The upright of a folding lifting arm is hung on a 40 mm elbow pin by two lugs, and this is the top one, 150 a year. From the pin's axis, the upright's face is 95 mm away. It is 50 mm wide, but its corners are rounded to 8 mm, so only the middle 34 mm is flat. Lifting a sack pulls lug and pin apart with 10 kN. Six millimetres below the lug lies a fixed brake plate. The lug must hold two M20 × 1.5 screwed units that work down on it: a friction drag 60 mm from the pin on the upright's side, which pushes back with 600 N, and a locking plunger 75 mm out on the opposite side, loaded sideways with 1.8 kN. The pin is pushed in from above.

All the interfaces lie in one plane, so a flat plate does the whole job: S355, laser-cut, 15 mm thick. That thickness gives both M20 × 1.5 units ten turns of thread.

The eye is 80 mm across. Beside the 40 mm hole, 40 × 15 mm of steel remains, and 10 kN gives 17 MPa. Straight edges run from the eye to a 46 mm butt on the upright. The butt's outer 6 mm on each side reach over the upright's rounded corners, where a gap opens to 2.7 mm, and the weld has to fill it. A 40 mm wide tail with a round end reaches out to the plunger and leaves 10 mm of steel round its thread.

The 40.03 mm pin hole is bored after welding, in line with the lower lug, and the threads are tapped then too, so heat can't shift them. A 0.8 mm chamfer on top leads the pin in.

The part in CadQuery (millimetres):

```python
"""Upper lug."""

import math
import cadquery as cq

M20_FINE_D = 20
BEARING_BORE = 40
ELBOW_DRAG_R = 60
ELBOW_LOCK_R = 75
BRAKE_BOSS_R = 20
UPRIGHT_W = 50
UPRIGHT_X = 120
LUG_T = 15
LUG_D = 80
LUG_LEAD_IN = 0.8
UPPER_LUG_BORE = BEARING_BORE + 0.03


def eye_outline(radius, x, y):
    """A lug: straight edges through the corners (x, -y) and (x, y), and tangents from them to a round eye."""
    angle = math.atan2(y, x) + math.acos(radius / math.hypot(x, y))
    tx, ty = radius * math.cos(angle), radius * math.sin(angle)
    return (
        cq.Workplane("XY")
        .moveTo(tx, -ty)
        .lineTo(x, -y)
        .lineTo(x, y)
        .lineTo(tx, ty)
        .threePointArc((-radius, 0), (tx, -ty))
        .close()
    )


butt = UPRIGHT_X - UPRIGHT_W / 2

# the tail that carries the lock
tail = (
    cq.Workplane("XY")
    .center(-ELBOW_LOCK_R / 2, 0)
    .slot2D(ELBOW_LOCK_R + 2 * BRAKE_BOSS_R, 2 * BRAKE_BOSS_R)
    .extrude(LUG_T)
)

lug = (
    eye_outline(LUG_D / 2, butt, UPRIGHT_W / 2 - 2)
    .extrude(LUG_T)
    .union(tail)
)

result = (
    lug.faces(">Z")
    .workplane(origin=(0, 0, 0))
    .cskHole(UPPER_LUG_BORE, UPPER_LUG_BORE + 2 * LUG_LEAD_IN, 90)
    .faces(">Z")
    .workplane(origin=(0, 0, 0))
    .pushPoints([(ELBOW_DRAG_R, 0), (-ELBOW_LOCK_R, 0)])
    .hole(M20_FINE_D)
)
```
